Two hoses lead into the rear wall of a chiller's bath tank. One brings coolant back from the customer's apparatus, the other brings drips from a tray on top. One design has to serve both places, which makes 3,000 a year.

The datum is the outer face of the wall, 1.2 mm stainless sheet with a 10.2 mm hole. On it lies 20 mm of foam with a 14 mm hole, fitted after this part. The hose has a bore of 10 mm, overlaps by 16 mm and carries a clip that has to be reached from outside the foam. Inside the tank a cooling coil passes 5 mm from the wall.

The return carries 6 L/min of water or water-glycol at −20 to 20 °C and at most 0.9 bar, through a bore of at least 7 mm. The joint with the wall must never need attention.

Since the wall joint disappears under foam, it is welded, and the stub is of the tank's own stainless steel, 304. It is round throughout, so it is turned from bar at both ends.

A spigot of 10 mm centres it in the 10.2 mm hole for welding. At 1.2 mm, the wall's thickness, it ends flush inside, clear of the coil. Behind it a 12 mm shoulder stands on the sheet and sets the depth.

The 12 mm body is 21 mm long and passes the foam's hole with 1 mm all round. The hose tail takes the next 18 mm. With 16 mm of overlap the hose starts 23 mm from the wall, 3 mm outside the foam, so its clip stays within reach.

The tail is 10 mm across, with a ridge of 11 mm that grips the hose. The bore is 7.5 mm, in which 6 L/min flows at 100 cm³/s / 0.442 cm² = 2.3 m/s.

The part in build123d (millimetres):

```python
"""Tank stub."""

from build123d import *

T = 1.2  # the tank's wall
HOSE_BORE = 10
BARB_L = 18
BARB_BORE = 7.5
TANK_STUB_L = 39
BOSS_D = 12
SPIGOT_D = 10


def outline(points):
    """A polygon; a third number rounds that corner."""
    with BuildSketch() as shape:
        with BuildLine():
            Polyline(*[p[:2] for p in points], close=True)
        make_face()
        for x, y, radius in (p for p in points if len(p) == 3):
            fillet(shape.vertices().sort_by_distance((x, y))[0], radius)
    return shape.sketch


def turned(profile, mode=Mode.ADD, at=Location()):
    """Revolves (radius, z) points about the z axis of at."""
    revolve(at * Plane.XZ.location * outline(profile), Axis(at), mode=mode)


def barb(root, way):
    """The profile of a tail for a hose of 10 bore, from its root to its tip."""
    r, tip = HOSE_BORE / 2, root + way * BARB_L
    return [(r, root), (r, tip - way * 6), (r + 0.5, tip - way * 5), (r + 0.5, tip - way * 4), (r - 0.3, tip), (BARB_BORE / 2, tip)]


SPIGOT = [(SPIGOT_D / 2 - 0.3, -T), (SPIGOT_D / 2, 0.3 - T), (SPIGOT_D / 2, 0)]  # locates a boss in the tank's back for welding
length = TANK_STUB_L

with BuildPart() as stub:
    turned([(BARB_BORE / 2, -T), *SPIGOT, (BOSS_D / 2, 0), (BOSS_D / 2, length - BARB_L), *barb(length - BARB_L, 1)])

result = stub.part
```
